Each of the two control surfaces on a UAV's V-tail needs a light outer skin. An aircraft takes two surfaces, and we build 50 aircraft a year, so 100 surfaces need skins.

Datum is the hinge line. A 10 mm carbon tube lies on it and carries three 3 mm plywood ribs, at both ends and in the middle. The fixed panel's upper and lower faces each slope 7° to the chord plane and would meet 74 mm behind the hinge; the surface continues them. The panel's wall stands 11 mm ahead of the hinge, and the surface swings ±25° in front of it.

Between the control horn and the panel's tip there are 416.2 mm of length. Leave at least 1 mm free.

Air load is about 21 N, spread over the surface. Mass behind the hinge should be low. Sun, rain, -20 to 50 °C.

Both faces slope alike and the section stays constant, so I split the surface at its middle plane. One half then serves top and bottom, port and starboard: 200 a year from a single shape. That favours vacuum forming over laying up or printing each one.

The material is ASA, for its resistance to sun, with a wall of 0.6 mm. Ribs and tube carry the hinge moment, so the skin only spreads 21 N of air load to them.

The nose is an arc round the hinge line with a radius of 74 x sin 7° = 9.0 mm. It runs tangent into the flat faces, and because it is concentric the gap of about 2 mm to the panel's wall stays even as the surface swings.

Each half is 414.85 mm long. It stops 0.075 mm short of the middle plane, so two halves leave a 0.15 mm bond line.

The model, in build123d:

```python
"""Ruddervator skin."""

import math
from typing import NamedTuple
from build123d import *

BOND = 0.15  # bond line
TRIM = BOND / 2  # formed pieces end this far short of their seams
SKIN = 0.8
FLAP_SKIN = 0.6


class Panel(NamedTuple):
    span: tuple  # root, tip joint
    lead: tuple  # leading edge at both
    trail: tuple  # trailing edge at both
    upper: tuple  # nose height, crest place and crest height of the section's control polygon, in chords; slope of its straight tail
    lower: tuple
    flap: float  # where the control surface begins
    throw: float  # how far it swings each way
    spar: tuple  # share of the chord, where it begins, thickness of its caps
    ribs: tuple  # plain ribs between root and tip rib
    tubes: tuple  # sleeves: y, z, diameter, where they end
    tip: tuple  # sections of the tip: x, z, roll, leading edge, trailing edge, relative thickness
    skin: float
    liner: float


TAIL_JOINER = (16, 3)
SLEEVE = 1
TAIL = Panel((72, 540), (1166, 1316), (1518, 1538), (0.04, 0.15, 0.072, 7), (0.04, 0.15, 0.072, 7), 118, 25, (0.45, 196.5, 0), (195, 300, 420),
             ((1293, 0, TAIL_JOINER[0] + 2 * SLEEVE, 303),),
             ((540, 0, 0, 1316, 1538, 1), (565, 0, 0, 1334, 1539, 0.95), (588, 0, 0, 1366, 1540, 0.88), (608, 0, 0, 1415, 1540, 0.82), (621, 0, 0, 1470, 1540, 0.85), (627, 0, 0, 1508, 1539, 1.1)), SKIN, 0)
FLAP_CHORD = 74
FLAP_ANGLE = 7
FLAP_GAP = 1.2
HORN_THICK = 3


def sin(angle):
    return math.sin(math.radians(angle))


def cos(angle):
    return math.cos(math.radians(angle))


def at(x=0, y=0, z=0):
    return Location((x, y, z))


def turn(x=0, y=0, z=0):
    return Location((0, 0, 0), (x, y, z))


def edges_at(panel, x):
    t = (x - panel.span[0]) / (panel.span[1] - panel.span[0])
    return panel.lead[0] + t * (panel.lead[1] - panel.lead[0]), panel.trail[0] + t * (panel.trail[1] - panel.trail[0])


def sweep_of(edge, panel):
    return math.degrees(math.atan2(edge[1] - edge[0], panel.span[1] - panel.span[0]))


def droop(panel):
    """How far a control surface's middle plane leans from the chord plane."""
    return panel.upper[3] - FLAP_ANGLE


def hinge(panel):
    """On the hinge line at the horn: x along it, z square to the chord plane."""
    return at(panel.flap, edges_at(panel, panel.flap)[1]) * turn(z=sweep_of(panel.trail, panel)) * at(0, -FLAP_CHORD * cos(droop(panel)), FLAP_CHORD * sin(droop(panel)))


def flap_end(panel):
    """From the horn to the tip's face, along the hinge."""
    return (panel.span[1] - hinge(panel).position.X) / cos(sweep_of(panel.trail, panel))


def flap_length(panel):
    return math.floor(flap_end(panel) - FLAP_GAP - HORN_THICK)


def about(half, middle=0):
    return middle - half, middle + half


def patch(x, y):
    """A rectangle between pairs of coordinates, for a sketch."""
    return Face(Wire.make_polygon([(x[0], y[0]), (x[1], y[0]), (x[1], y[1]), (x[0], y[1])]))


def flat(sketch, thick, plane=Plane.XY):
    """A plate that lies half on each side of a plane."""
    with BuildPart() as part:
        with BuildSketch(plane.offset(-thick / 2)):
            add(sketch)
        extrude(amount=thick)
    return part.part


def flap_section(inset, cut=0):
    """Half the section: round about the hinge, then straight to the trailing edge. x runs aft."""
    r = FLAP_CHORD * sin(FLAP_ANGLE) - inset
    end = r / sin(FLAP_ANGLE)
    with BuildSketch() as half:
        with BuildLine():
            nose = CenterArc((0, 0), r, 90 - FLAP_ANGLE, 90 + FLAP_ANGLE)
            Polyline(nose @ 1, (end, 0), nose @ 0)
        make_face()
        if cut:
            add(patch((FLAP_CHORD - cut, 100), about(20)), mode=Mode.SUBTRACT)
    return half.sketch


panel = TAIL

with BuildSketch() as wall:
    add(flap_section(0))
    add(flap_section(FLAP_SKIN), mode=Mode.SUBTRACT)
    split(bisect_by=Plane.XZ.offset(-TRIM), keep=Keep.BOTTOM)

result = flat(wall.sketch, flap_length(panel) - 2 * TRIM, Plane.YZ)
```
